- A green emblem on the front of a toy spaceman's pelvis, for looks only.
- Datum: the lower of two holes in the pelvis, at the floor of the badge's recess.
- The recess is 1.0 mm deep. Half widths: 4.6 mm at 5.8 up, 5.5 at 4.0, 2.6 at 1.5, 1.9 at 4.6 below.
- The holes are 2.0 mm across, the second 3.8 mm above the first. Each runs through a 4 mm boss that ends 2.9 mm behind the floor; the back is open during assembly.
- It is a small part: a child must not get it off, and the test pull is 90 N.
- 100,000 a year, in a cheap toy.

Green ABS, injection moulded, brings its colour without paint. The plate is 10.8 mm wide and 1.1 mm thick, so it stands only 0.1 mm above its frame, and its sides taper by 8 degrees. A fingernail finds little to grip.

Two 1.8 mm pegs on the back go through the holes and stop it from turning. They are moulded 5.1 mm long. After fitting, the 2.2 mm that stick out are pressed hot into heads 3 mm across and 0.8 mm thick, which cannot pass the 2 mm holes. If something did grip the badge, 90 N on two pegs is 90 / 5.1 mm² = 18 MPa, under half of what ABS yields at. Staking needs no glue and no screw.

CAD program (FreeCAD, mm):

```python
"""Pelvis badge. z = 0 is its back. The pegs are headed hot inside the pelvis."""

import math

import FreeCAD as App
import Part
from FreeCAD import Vector

BADGE = [(4.5, 96), (5.4, 94.2), (2.5, 91.7), (1.8, 85.6)]
BADGE_SEAT, BADGE_T = 12.2, 1.1
BADGE_PEGS, BADGE_PEG_D, BADGE_BACK = (90.2, 94), 1.8, 9.3


def both_sides(half):
    """A symmetric outline from its half at x >= 0, given from the top down."""
    return [*half, *flipped(p for p in reversed(half) if p[0])]


def flipped(outline):
    return [(-p[0], *p[1:]) for p in outline]


def tapered(points, height, taper):
    """A prism on a counterclockwise outline, drawn in by taper degrees, with round inner corners."""
    inset = height * math.tan(math.radians(taper))
    up = Vector(0, 0, height)
    count = len(points)
    normals = []
    for i in range(count):
        along = points[(i + 1) % count] - points[i]
        normals.append(Vector(-along.y, along.x, 0).normalize())

    top = []
    for i in range(count):
        before, after = normals[i - 1], normals[i]
        top.append(points[i] + up + (before + after) * (inset / (1 + before.dot(after))))

    faces = [
        Part.Face(Part.makePolygon([*reversed(points), points[-1]])),
        Part.Face(Part.makePolygon([*top, top[0]])),
    ]
    for i in range(count):
        j = (i + 1) % count
        faces.append(Part.Face(Part.makePolygon([points[i], points[j], top[j], top[i], points[i]])))
    solid = Part.Solid(Part.Shell(faces))

    # The inner corners widen into cones towards the top
    corners = []
    for i in range(count):
        before, after = normals[i - 1], normals[i]
        if before.cross(after).z < 0:
            p = points[i]
            profile = Part.Face(Part.makePolygon([p, p + after, p + after + up, p + after * inset + up, p]))
            angle = math.degrees(math.acos(before.dot(after)))
            corners.append(profile.revolve(p, Vector(0, 0, 1), angle))
    if corners:
        solid = solid.multiFuse(corners).removeSplitter()
    return solid


staked = True

reach, head_d, head = BADGE_SEAT - BADGE_BACK, 3, 0.8
outline = [Vector(x, z - BADGE_PEGS[0], 0) for x, z in reversed(both_sides(BADGE))]
badge = tapered(outline, BADGE_T, 8)

pegs = []
for z in BADGE_PEGS:
    y = z - BADGE_PEGS[0]
    length = reach + (0 if staked else head * (head_d / BADGE_PEG_D) ** 2)
    pegs.append(Part.makeCylinder(BADGE_PEG_D / 2, length, Vector(0, y, -length)))
    if staked:
        pegs.append(Part.makeCylinder(head_d / 2, head, Vector(0, y, -reach - head)))

result = badge.multiFuse(pegs).removeSplitter()
Part.show(result)
```
